In a hand-cranked wire stripper, wire enters through this panel and runs into a V-grooved roller. Sliding the panel up or down selects the opening. Heights are from the base plate, depths forward from the roller's axis.

- Guides: two vertical grooves, 8 wide, 3 deep, centred at depth 31, in uprights 64 mm apart and 198 high.
- Behind: the blade's rim, at depth 25. In front: a guard at depth 40, covering everything above height 96.5.
- Roller groove: 90°, bottom at height 49.5, 23 mm wide at the top.
- Wire: round, 1.5 to 38 mm, entering straight; the 38 mm cable's centre lies at height 76.1. Also flat twin, 5 x 10 mm.
- An M6 screw at height 58 clamps the left edge in its groove.
- Marks on the left upright, at heights 70.5, 63, 55.5 and 48, show the setting.

Four openings in one column cover the range: 39 mm, 15 mm, a slot for flat cable, and 4 mm. The largest is on top, at 71 mm, and is used with the panel near the base; when the panel rises for the thinnest wire, it disappears behind the guard. The 4 mm hole is 6 mm from the foot and needs a lift of 45.8 mm.

The slot leans 55°, close to the 45° flank on which flat cable will lie. All openings are chamfered 0.5 mm so as not to scrape the jacket.

The panel is 12 mm thick, with 7.8 mm tongues that have 0.2 mm of play. Two notches at the foot keep a 4 mm floor, which backs the tongue where the clamp bears at the highest setting.

Each opening has a tick for its mark. The two larger round ones have a second, short tick, because thick wire lies higher in the groove.

Milled from 6061-T6 bar.

CAD program (FreeCAD, mm):

```python
"""Feed panel. Lies on its back, its foot on the x axis."""

import FreeCAD as App
import Part
from FreeCAD import Vector

BASE_T = 16
INSIDE = 64
WAY_DEPTH = 3  # of guideway and groove
WAY_SPAN = INSIDE + 2 * WAY_DEPTH
GROOVE_W = 8
TICK_W = 1
TICK_DEPTH = 0.3
SCALE_Z = [86.5 - 7.5 * k for k in range(4)]
PANEL_W, PANEL_H, PANEL_R = 63, 97, 3
PANEL_T, PANEL_PLAY = 12, 0.2
TONGUE_SPAN, TONGUE_T = WAY_SPAN - PANEL_PLAY, GROOVE_W - PANEL_PLAY
NOTCH_X, NOTCH_H, NOTCH_R = 24, 21, 11
NOTCH_FLOOR, NOTCH_CORNER = 4, 2.5  # the floors back the tongues, where the clamp bears at the smallest opening
FEED_HOLES = [(39, 71), (15, 40), (4, 6)]  # diameter, height
SLOT_W, SLOT_L, SLOT_ANGLE, SLOT_Z = 10, 10, -55, 21  # for flat cable; length between centres
FEED_CHAMFER = 0.5
LIFTS = [0, 31.5, 16, 45.8]  # for each mark of the scale: passes wire of 10 to 33, flat cable, 3.5 to 11.5 and 1.5 to 3.5 straight into the groove
THICK_LIFTS = {0: 5, 2: 19.5}  # short ticks for the first and third mark: wire of 34 to 38 and 12.5 to 14 lies higher in the groove
LONG_TICK_L, SHORT_TICK_L = 4, 2
TICK_HEIGHTS = [*[(z - lift - BASE_T, LONG_TICK_L) for z, lift in zip(SCALE_Z, LIFTS)],
                *[(SCALE_Z[mark] - lift - BASE_T, SHORT_TICK_L) for mark, lift in THICK_LIFTS.items()]]
PANEL_TICKS = [(-NOTCH_X if height < NOTCH_H else -PANEL_W / 2, height, length) for height, length in TICK_HEIGHTS]

ORIGIN, X, Z = Vector(0, 0, 0), Vector(1, 0, 0), Vector(0, 0, 1)


def slot(length, width):
    """Face of a slot along x, centred on the origin; length between centres."""
    a, r = length / 2, width / 2
    outline = [
        Part.LineSegment(Vector(-a, -r, 0), Vector(a, -r, 0)),
        Part.Arc(Vector(a, -r, 0), Vector(a + r, 0, 0), Vector(a, r, 0)),
        Part.LineSegment(Vector(a, r, 0), Vector(-a, r, 0)),
        Part.Arc(Vector(-a, r, 0), Vector(-a - r, 0, 0), Vector(-a, -r, 0)),
    ]
    return Part.Face(Part.Wire([c.toShape() for c in outline]))


notch = slot(2 * (NOTCH_H - NOTCH_R), 2 * NOTCH_R).rotated(ORIGIN, Z, 90)
notch = notch.translated(Vector(NOTCH_X + NOTCH_R, 0, 0)).extrude(Vector(0, 0, PANEL_T))

tongue = Part.makeBox(TONGUE_SPAN, PANEL_H, TONGUE_T, Vector(-TONGUE_SPAN / 2, 0, 0))
front = Part.makeBox(PANEL_W, PANEL_H, PANEL_T, Vector(-PANEL_W / 2, 0, 0))
front = front.makeFillet(PANEL_R, [e for e in front.Edges
                                   if e.BoundBox.YMin > PANEL_H - 0.01 and e.BoundBox.ZLength > 1])
front = front.cut([notch, notch.mirror(ORIGIN, X)])
panel = tongue.fuse(front).removeSplitter()

inside = Part.makeBox(INSIDE / 2, 2 * PANEL_H, 2 * PANEL_T, Vector(0, -PANEL_H, 0))
pocket = notch.translated(Vector(0, 0, NOTCH_FLOOR)).common(inside)
pocket = pocket.makeFillet(NOTCH_CORNER, [max(pocket.Edges, key=lambda e: e.CenterOfMass.y)])
panel = panel.cut([pocket, pocket.mirror(ORIGIN, X)])

feeds = [Part.makeCylinder(d / 2, PANEL_T, Vector(0, height, 0)) for d, height in FEED_HOLES]
cable_slot = slot(SLOT_L, SLOT_W).rotated(ORIGIN, Z, SLOT_ANGLE).translated(Vector(0, SLOT_Z, 0))
feeds.append(cable_slot.extrude(Vector(0, 0, PANEL_T)))
panel = panel.cut(feeds).removeSplitter()

faces = sorted(panel.Faces, key=lambda f: f.CenterOfMass.z)
rims = [e for f in (faces[0], faces[-1])
        for w in f.Wires if not w.isSame(f.OuterWire)
        for e in w.Edges]
panel = panel.makeChamfer(FEED_CHAMFER, rims)

ticks = [slot(2 * length - TICK_W, TICK_W).translated(Vector(x, height, PANEL_T)).extrude(Vector(0, 0, -TICK_DEPTH))
         for x, height, length in PANEL_TICKS]
result = panel.cut(ticks).removeSplitter()
Part.show(result)
```
